We need 200,000 a year of the most highly stressed wheel in a small servo, which takes 0.63 N m at stall from a hardened pinion with 9 teeth of module 0.4, shifted out by 0.45, on an axis 9.0 mm away, and turns four times slower. Heights run from the top of the output wheel below: the driving teeth reach from 0 to 2.3 mm, the cover's thrust face is at 2.5 mm, and a 6.8 mm shaft passes 12.0 mm from this wheel's axis. It must be fixed to a hardened pinion with stub teeth 7.03 mm across and 2.0 mm long, and since the centres are set by a moulded case they scatter by 0.1 mm.

At a base radius of 6.77 mm, 0.63 N m is 93 N on a tooth only 2.0 mm wide. The flanks then see about 1,860 MPa by estimate, which only hardened steel survives, so the wheel is 16MnCr5, turned, hobbed and case-hardened.

It has 36 teeth, shifted in by 0.45 to keep the 9.0 mm centres. That makes it 14.8 mm across and leaves 1.2 mm to the passing shaft. A thickness of 2.0 mm fits the height with 0.3 mm below and 0.2 mm above.

The teeth are thinned by 0.04 mm, because the moulded centres can come out close and the mesh must not bind.

Stub teeth can't bite into a hardened bore, so the joint is a true interference fit. The bore is ground to 7.0 mm after hardening, 0.03 mm under the stubs, with a 0.15 mm lead-in.

CAD program (FreeCAD, mm):

```python
"""Third wheel, drawn upside down: z = 0 is its top face, 2.3 mm above the output wheel, and the lead-in faces down when fitted, as the pinion is pressed in from below."""

import math
import FreeCAD as App
import Part
from FreeCAD import Vector

LEAD_IN = 0.15
PRESSURE_ANGLE = 20


class Gear:
    def __init__(self, module, teeth, shift, topped, backlash):  # shift and topped in modules; backlash is this gear's share of the mesh's
        self.module = module
        self.teeth = teeth
        self.shift = shift
        self.topped = topped
        self.backlash = backlash


WHEEL_3 = Gear(0.4, 36, -0.45, 0, 0.04)
WHEEL_3_H = 2.0
SEAT_3 = 7.0


def tip_r(gear):
    return gear.module * (gear.teeth / 2 + 1 + gear.shift - gear.topped)


def polar(r, angle):
    return Vector(r * math.cos(angle), r * math.sin(angle), 0)


def toothed(gear):
    """The outline of an involute gear, with a tooth on +X."""
    module, teeth, shift, backlash = gear.module, gear.teeth, gear.shift, gear.backlash
    alpha, pitch, tip = math.radians(PRESSURE_ANGLE), module * teeth / 2, tip_r(gear)
    base, root = pitch * math.cos(alpha), pitch + module * (shift - 1.25)
    thick = module * (math.pi / 2 + 2 * shift * math.tan(alpha)) - backlash
    involute = lambda a: math.tan(a) - a
    half = lambda r: thick / (2 * pitch) + involute(alpha) - involute(math.acos(min(base / r, 1)))
    foot, step = max(base, root), 2 * math.pi / teeth
    flank = [foot + share * (tip - foot) for share in (0, 0.15, 0.4, 0.7, 1)]
    edges = []
    for k in range(teeth):
        turn = k * step
        rise = [polar(r, turn - half(r)) for r in flank]
        fall = [polar(r, turn + half(r)) for r in reversed(flank)]
        root_start = polar(root, turn - half(root))
        root_end = polar(root, turn + half(root))
        if root < foot:
            edges.append(Part.LineSegment(root_start, rise[0]).toShape())
        edges.append(Part.Arc(*rise[:3]).toShape())
        edges.append(Part.Arc(*rise[2:]).toShape())
        edges.append(Part.LineSegment(rise[-1], fall[0]).toShape())
        edges.append(Part.Arc(*fall[:3]).toShape())
        edges.append(Part.Arc(*fall[2:]).toShape())
        if root < foot:
            edges.append(Part.LineSegment(fall[-1], root_end).toShape())
        edges.append(Part.LineSegment(root_end, polar(root, turn + step - half(root))).toShape())
    return Part.Face(Part.Wire(edges))


gear = WHEEL_3
height = WHEEL_3_H
seat = SEAT_3
lead_in = LEAD_IN

part = toothed(gear).extrude(Vector(0, 0, height))
part = part.cut(Part.makeCylinder(seat / 2, height))
part = part.cut(Part.makeCone(seat / 2, seat / 2 + lead_in, lead_in, Vector(0, 0, height - lead_in)))

result = part
Part.show(result)
```
